A robot weighing about 260 kg stands on a welded pedestal, and this piece is one of the four sides of its square column. The column fills the 467 mm between a floor plate and a top plate. Measured from the column's axis, the floor anchors sit at 240 mm both ways and need room for an M16 nut and spanner, so the column may be 400 mm wide at most. The robot's bolts screw into the top plate at 160 mm both ways and must lie inside the walls. The robot can tilt the column with 3,000 N m and twist it with 4,000 N m when it runs into its end stop. It stands indoors, and 2,000 pieces are needed a year.

The column only has to join two plates squarely, so each side is a plain laser-cut rectangle of S235, which welds easily. It is 467 mm high to fill the gap.

I choose a 375 mm column. That leaves 52 mm from its face to the anchor's centre, and the robot's bolts fall 22 mm inside the wall. Each plate is 370 mm wide, one thickness less than the column, so its end butts against the face of the next. All four sides are then the same piece.

Strength hardly loads the 5 mm wall. The tilt gives 3,000 N m / 900 cm³ = 3.3 MPa, and the twist about 2.9 MPa. The thickness serves the welds instead, since a thinner sheet of this size distorts more along its seams. The outer corner is dressed by hand together with the weld.

CAD program (FreeCAD, mm):

```python
"""Column plate, lying flat with a lower corner at the origin: x runs across the column's side, y up from the floor plate, z outward from the wall's inner face."""

import FreeCAD as App
import Part
from FreeCAD import Vector

PEDESTAL_H = 500
TOP_T = 18
COLUMN_W, COLUMN_T = 375, 5
FLOOR_T = 15

result = Part.makeBox(COLUMN_W - COLUMN_T, PEDESTAL_H - TOP_T - FLOOR_T, COLUMN_T, Vector(0, 0, 0))
Part.show(result)
```
